- Holds a sprocket hub on the end of its drive shaft.
- Hub: 30 mm bore, opening at the outer end into a recess 46 across and 7 deep.
- The shaft ends 1 mm below the recess floor and has an M10 thread on its axis. Its shoulder stops the hub from behind.
- Torque goes through a key and doesn't reach this part.
- Axial load: up to 3.2 kN outward, if one side of the loaded machine slides sideways against the sprocket.
- Outboard, the space is free for 45 mm; mud packs in there.
- The hub must come off with hand tools.
- Make 600 a year.

The part must press on the hub, not on the shaft. At 45 mm across it drops into the recess and bears on the floor round the 30 mm bore, and the 1 mm gap to the shaft lets the screw pull the hub hard against its shoulder.

It is turned from C45, 7 mm thick, which brings it flush with the hub. An 11 mm hole is countersunk to 22.4 mm for an M10 flat-head screw, so the head lies level too and mud has little to grip. The countersink is 5.7 mm deep, which leaves 1.3 mm of straight hole under it.

Thickness is enough, though the 3.2 kN doesn't decide it: in shear round the 30 mm edge of the bore that is only 3200 / (π × 30 × 7) = 5 MPa. Bending counts for more, and the screw's own pull is the greater load, about 20 kN when tightened to 40 N m. The head bears some 7.5 mm from the axis and the bore's edge lies at 15 mm, so the moment across a diameter is 20000 / π × (15 − 7.5) = 48000 N mm. The 45 − 22.4 = 22.6 mm of full thickness there has a section modulus of 22.6 × 7² / 6 = 185 mm³, which makes 260 MPa; C45 yields at about 305 MPa. So the screw is tightened to 40 N m and no more. Both rims are chamfered by 0.5 mm.

CAD program (CadQuery, mm):

```python
"""End washer."""

import cadquery as cq

CLEARANCE = {3: 3.2, 4: 4.5, 5: 5.5, 6: 6.6, 8: 9, 10: 11}
SUNK_HEAD = {8: 18, 10: 22.4}  # countersinks for ISO 10642
CHAMFER = 0.5
END_WASHER_D, END_WASHER_T = 45, 7


washer = (
    cq.Workplane("XY")
    .circle(END_WASHER_D / 2)
    .extrude(END_WASHER_T)
    .edges("%CIRCLE")
    .chamfer(CHAMFER)
    .faces(">Z")
    .workplane(origin=(0, 0, END_WASHER_T))
    .cskHole(CLEARANCE[10], SUNK_HEAD[10], 90)
)

result = washer
```
